A humanoid's torso bends forward and sideways on a universal joint at the waist. This is the joint's middle piece.

From its centre, x to the side and y to the back:
- The lower fork's lugs start at x = ±36.1 mm and are 12 mm thick. The upper fork's start at y = ±17.1 mm and are 10 mm thick. All are of 7075-T6 and carry plain bushes without flanges.
- Bought pivot pins run in them: 11.98 × 30 mm along x, 9.98 × 20 mm along y. This piece must hold them fast.
- Travel: 40° forward, 15° back, 20° to each side. At rest there is 25 mm free below the centre and 28 mm above.
- Two 7 mm cable bundles and one of 4.3 mm pass down the middle and must not be pinched.
- Load: 5 kN vertically and 100 N m of twist.
- 20 a year.

The cables rule out a solid cross with through pins, so this is a ring with four short pins pressed in from outside. The window is 34 × 16 mm with 7 mm corners. Its upper and lower rims are rounded to 3 mm: at full forward bend the cables turn 40° over the lower front one, and a sharp rim can cut their insulation.

The pins turn in the forks' bushes, not in this piece. I mill it from 7075-T6. Its end faces need washers, though: the pins can slide in the bushes, so only the lugs hold this piece along them. At 40° forward, sin 40° = 64% of a vertical load pushes it along the y pins, and aluminium on aluminium galls. So an acetal washer 20 mm across and 0.5 mm thick lies round each pin, between this piece and the lug. The bores are reamed to 11.93 and 9.93 mm, a 0.05 mm press on each pin.

It measures 71 × 33 × 20 mm, which with the washers leaves 0.1 mm to each lug. The corners are cut off in plan to save weight. At full forward bend its edge, with the washer, dips 17 × sin 40° + 10 × cos 40° = 19 mm, inside the 25 mm below.

The long sides are weakest beside the y pins, where 8.5 mm of width, less the rounded rims, and 5 mm above and below the bore remain. The vertical load bends them to about 115 MPa: 2.5 kN × 42 mm over both. The twist pushes each y pin sideways with 100 N m / 44 mm = 2.3 kN, 9.9 mm outside the middle of its long side, and adds about 110 MPa. Together that is about 225 MPa upright. It is loaded most at 40° forward. The vertical load's bending then falls to cos 40° = 77%, about 90 MPa, but its 3.2 kN along the y pins presses one long side in across the window, 3.2 kN × 34 mm / 8 = 14 N m, and squeezes it lengthwise, which adds about 150 MPa. With 110 MPa from the twist that is about 350 MPa; 7075-T6 yields near 500 MPa.

CAD program (CadQuery, mm):

```python
"""Waist cross. Open in the middle for the legs' cables."""

import cadquery as cq

RUN = 0.02  # a journal is this much under its size, f7; its wrapped bush lies in an H7 bore and is as much over
PIN_PRESS = 0.05  # and such a pin is this much over the hole that holds it

ROLL_PIN = 10
WAIST_CROSS = (36, 17, 10)  # half sizes, over the washers
WASHER_T = 0.5  # acetal, round each pin, between this piece and the lug
RIM_R = 3  # the cables bend over the window's rims
WAIST_PIN = 12

x, y, z = WAIST_CROSS[0] - WASHER_T, WAIST_CROSS[1] - WASHER_T, WAIST_CROSS[2]
window = cq.Workplane("XY").box(34, 16, 2 * z).edges("|Z").fillet(7)
cross = (
    cq.Workplane("XY")
    .polyline([(12, -y), (x, -10), (x, 10), (12, y), (-12, y), (-x, 10), (-x, -10), (-12, -y)])
    .close()
    .extrude(z, both=True)
    .cut(window)
)
cross = (
    cross.faces("|Z")
    .edges(cq.selectors.BoxSelector((-18, -9, -z - 1), (18, 9, z + 1), boundingbox=True))
    .fillet(RIM_R)
)
cross = cross.faces(">X").workplane(origin=(0, 0, 0)).hole(WAIST_PIN - RUN - PIN_PRESS)
cross = cross.faces(">Y").workplane(origin=(0, 0, 0)).hole(ROLL_PIN - RUN - PIN_PRESS)

result = cross
```
